A tracked robot's road wheels run in pairs, and each pair hangs on one sprung arm between its two wheels. Take the pivot axis as datum, x toward the wheel and y up. A pivot tube of 32 mm passes through at (0, 0) and the wheels' 25 mm axle at (70, −80); both have collars to seat against and stay in the arm for good. At (60, −32) an 8 mm pin joins the damper, whose clevis has a slot 8.4 mm wide with 18 mm of depth beyond the pin. The damper's spring seat, 36 mm across, begins 22 mm beyond the pin; measured on the arm, the damper leans from y toward the pivot by 3° at rest and by 6.7° at full droop. The wheels' inner faces stand 23 mm to each side of the arm's middle plane. Over a crest the pair carries 880 N upward, at worst all on one wheel 40 mm off that plane. The arm works in mud and stones, and 600 are needed a year.

All three joints lie in one plane, so a flat plate does the job: S235, laser-cut, with no bends. The clevis slot of 8.4 mm settles the thickness at 8 mm, with 0.2 mm free on each side.

The hard case is one wheel carrying everything. 880 N × 40 mm = 35 N m then bends and twists the slanting plate; I take it all as bending across its thickness. Between the two holes the plate is at least 42 mm wide, so the section modulus is 42 × 8² / 6 = 448 mm³ and the stress about 79 MPa, so mild steel is enough.

The outline is a belt round a 24 mm radius at the pivot and a 21 mm radius at the axle, which leaves about 8 mm of metal round each hole for the weld. A lug leaves the belt 70% of the way down and ends in a 12 mm radius round the pin, inside the clevis's 18 mm. Inner corners have 4 mm fillets, where a sharp notch would start a crack. The holes have 0.2 mm of play for assembly.

The belt's upper edge can't run straight all the way: at full droop the rim of the damper's spring seat would cut 1.3 mm into it, near (40, −12). So that edge has a hollow there of 18 mm radius, 3.2 mm deep and 20 mm long, which the rim clears by 1.9 mm. The plate is 46 mm wide at that place and keeps 42.8 mm, so the stress above still holds.

CAD program (CadQuery, mm):

```python
"""Swing arm."""

import math
import cadquery as cq

SLIP = 0.2  # play of a pilot in a laser-cut hole
AXLE_D = 25
ARM_T, ARM_REACH, ARM_DROP = 8, 70, 80
PIVOT_TUBE_D = 32
ARM_EYE = (60, -32)
SEAT_HOLLOW = (36, (52, -2))  # diameter and middle; room for the rim of the damper's spring seat at full droop


def polar(r, degrees, centre=(0, 0)):
    return centre[0] + r * math.cos(math.radians(degrees)), centre[1] + r * math.sin(math.radians(degrees))


def lobes(plane, *circles):
    """The outline of a belt drawn counter-clockwise round circles (x, y, radius)."""
    normals = tangents(circles)
    shape = cq.Workplane(plane).moveTo(*polar(circles[0][2], normals[-1], circles[0]))
    for k, (c, n) in enumerate(zip(circles, [*circles[1:], circles[0]])):
        sweep = (normals[k] - normals[k - 1]) % 360
        shape = shape.threePointArc(*[polar(c[2], normals[k] - f * sweep, c) for f in (0.5, 0)])
        shape = shape.lineTo(*polar(n[2], normals[k], n))
    return shape.close()


def tangents(circles):
    """The outward direction of the belt's run from each circle to the next."""
    return [math.degrees(math.atan2(b[1] - a[1], b[0] - a[0]) - math.acos((a[2] - b[2]) / math.dist(a[:2], b[:2]))) for a, b in zip(circles, [*circles[1:], circles[0]])]


reach = ARM_REACH
eye = ARM_EYE
root = 0.7

wheel = (reach, -ARM_DROP)
arm = lobes("XY", (0, 0, 24), (*wheel, 21)).extrude(ARM_T / 2, both=True)
arm = arm.union(lobes("XY", (root * reach, -root * ARM_DROP, 18), (*eye, 12)).extrude(ARM_T / 2, both=True))

# the two inner corners where the eye's lobe leaves the arm
corners = cq.selectors.NearestToPointSelector((51.1, -24.1, 0)) + cq.selectors.NearestToPointSelector((69.3, -46.2, 0))
arm = arm.edges(corners).fillet(4)

for d, at in ((PIVOT_TUBE_D + SLIP, (0, 0)), (AXLE_D + SLIP, wheel), (8 + SLIP, eye), SEAT_HOLLOW):
    arm = arm.cut(cq.Workplane("XY").moveTo(*at).circle(d / 2).extrude(ARM_T, both=True))

result = arm
```
